A safety switch tells the instrument whether the visor of a dark box is shut. Design its mount on the inside of the box's wall, which is 1.5 mm sheet with two 9 mm holes, 38 mm apart. The datum is midway between them, on the wall's inner face; y is square to the line of holes, toward the open side.

The switch is 30 mm wide and 15 thick. Its slot must lie 32.5 mm from the wall, with its mouth at y = 19. Its two M4 screws, 20 mm apart, sit at y = -16; it leaves 10.5 mm under their heads. A flange of the wall starts its bend at y = 18 and stands 11.5 mm inward from the wall's inner face.

The visor's key enters toward -y. If it jams, 50 N at the visor's edge, opening or shutting, becomes about 330 N at the slot. Needed: 80 a year.

The slot is at 32.5 mm and the switch is 15 mm thick, so the mount has to fill 25 mm. A solid block does that with no welding or bending: flat bar in 6061-T6, sawn to 60 x 40 x 25 mm, tapped and anodised.

The block reaches 28 mm from the wall screws toward -y, to carry the switch's screws, and only 12 mm the other way, which stays 6 mm clear of the wall's flange. A jammed key puts 330 N x 32.5 mm, or 10.7 N m, on it. The worse case is opening, which tips it over the short side: the two M8 screws then share 10.7 / 0.012 = 890 N, still little for them.

The M8 threads are 15 mm deep from the wall's side, and the M4 threads 13 mm deep from the switch's side, enough for an M4 x 20. Together they are deeper than the block, but they lie 18 mm apart, so they don't meet.

The model, in CadQuery:

```python
"""Switch bracket. z = 0 lies against the wall, the block lies at -z, and +y is toward the open side."""

import cadquery as cq

BOTH = (-1, 1)
HALF_W = 470
SHEET = 1.5
WALL_IN = HALF_W - SHEET
VISOR_IN = 445
SCREW_DR = 19
SWITCH_OFF = -24
STRIKER_T = 8
SWITCH_T = 15
SWITCH_MOUTH = -5
SWITCH_HOLES = [(s * 10, -35) for s in BOTH]
KEY_T = 2
KEY_Y = VISOR_IN - STRIKER_T - KEY_T / 2

height = WALL_IN - KEY_Y - SWITCH_T / 2
switch_holes = (
    cq.Workplane("XY", origin=(0, SWITCH_MOUTH - SWITCH_OFF, -height))
    .pushPoints(SWITCH_HOLES)
    .circle(4 / 2)
    .extrude(13)
)
bracket = (
    cq.Workplane("XY", origin=(0, -8, -height))
    .rect(60, 40)
    .extrude(height)
    .faces(">Z")
    .workplane(origin=(0, 0, 0))
    .pushPoints([(s * SCREW_DR, 0) for s in BOTH])
    .hole(8, 15)
    .cut(switch_holes)
)

result = bracket
```
